A tilting work table carries an engraved degree scale on its side. This part is the fixed mark against which the scale is read.

Positions are from the tilt axis; "rear" is horizontal, and "out" is from the outer face of the fixed lug:
- Seat: the lug's flat top, 36 mm above the axis, reaching from 15 mm inside the outer face to that face, and from 13 mm in front of the axis to 6 mm behind it. It is as cast and may be 0.8 mm low.
- Fixing: one M3 tapped hole, 6 mm in front of the axis and 6 mm inside the outer face, with a pan screw and a 7 mm washer.
- Scale: 2 mm thick, flat against the outer face, 37 mm radius, turning with the table. It must never be touched.
- Reading line: from the axis, 69 degrees up from the rear.
- The user must be able to zero the mark.
- Swarf, oil and wiping rags.
- Quantity: 1,500 yearly.

A flat plate lying on the lug's top can reach over the scale's edge without a bend, so this is a laser-cut blank of 1 mm stainless steel 304 that needs no plating.

The 69 degree line crosses the seat's height 36 / tan 69 = 13.8 mm behind the axis, so the tip goes there, 2 mm out and level with the scale's engraved face. From the screw the plate runs back some 20 mm, and there a small point stands out sideways.

Only the tip overhangs the scale. Where it crosses the lug's outer face the rim passes about 1.2 mm below it, and still nearly 0.4 mm if the casting is 0.8 mm low.

The hole is 3.4 mm for the M3 screw. That play, with the plate's swing about the screw, is what the user zeroes with.

The part in OpenSCAD (millimetres):

```openscad
// Pointer. The origin is the middle of the screw hole, on the lug's top: X runs out, Y to the rear, Z up.
// BASE_RIGHT, PIVOT_Z, CHEEK_TOP and POINTER_AT are places on the base: X from its middle, Y from the tilt axis, Z from its underside.

$fn = 96;

BASE_RIGHT = 65;
PIVOT_Z = 23;
CHEEK_TOP = 59;
POINTER_AT = [59, -6];
POINTER_T = 1;
SCALE_T = 2;
SCALE_ZERO = 69;
POINTER_TIP = [
    BASE_RIGHT + SCALE_T - POINTER_AT[0],
    (CHEEK_TOP - PIVOT_Z) / tan(SCALE_ZERO) - POINTER_AT[1]
];
POINTER = [
    [-6, -8],
    [5, -8],
    [5, POINTER_TIP[1] - 2],
    POINTER_TIP,
    [5, POINTER_TIP[1] + 2],
    [0, POINTER_TIP[1] + 2],
    [-8, 7],
    [-8, -4]
];

module pointer() {
    linear_extrude(POINTER_T)
        difference() {
            polygon(POINTER);
            circle(1.7);
        }
}

pointer();
```
